Ten cylinder pins in every grapple have a head at one end only; this part keeps each from sliding out at the other. The pin is 39.95 mm in diameter, ends 1 mm proud of the fork's outer face and has an M12 thread, 24 mm deep, in its end. Round the pin's 40 mm hole the fork also has a keyway, 10.3 mm wide, that reaches 25.5 mm from the centre. Scrap slides past outside, and a knock may push 10 kN along the pin. That makes 1,500 a year.

A disc, 54 mm across and 10 mm thick, does the job. It overlaps the 40 mm hole by 7 mm all round and also covers the end of the keyway, which a 50 mm disc would leave open. It is clamped on the pin's end, not on the fork, so the 1 mm of float stays however hard the screw is tightened.

One countersunk M12 x 30 holds it, with 20 mm in the pin's thread. The 10 kN knock puts about 120 MPa on that screw. The 27 mm countersink takes its head down flush, and the outer rim has a 2 mm chamfer, so passing scrap finds little to catch.

It is turned from 42CrMo4 bar, drilled, countersunk, and faced on the side that bears on the pin.

The model, in OpenSCAD:

```openscad
// Pin cap.

$fn = 96;

M12_CLEAR = 13.5;
PIN_HEAD = [54, 8];
CAP_T = 10;
CHAMFER = 2;
CSK_D = 27;
CSK_DEPTH = (CSK_D - M12_CLEAR) / 2;  // 90 degree countersink
eps = 0.01;

module cap_body() {
    r = PIN_HEAD[0] / 2;
    rotate_extrude()
        polygon([
            [0, 0],
            [r, 0],
            [r, CAP_T - CHAMFER],
            [r - CHAMFER, CAP_T],
            [0, CAP_T]
        ]);
}

// ISO 10642 M12
module csk_hole() {
    translate([0, 0, -eps])
        cylinder(h = CAP_T + 2 * eps, d = M12_CLEAR);
    translate([0, 0, CAP_T - CSK_DEPTH])
        cylinder(h = CSK_DEPTH + eps, r1 = M12_CLEAR / 2, r2 = CSK_D / 2 + eps);
}

module cap() {
    difference() {
        cap_body();
        csk_hole();
    }
}

cap();
```
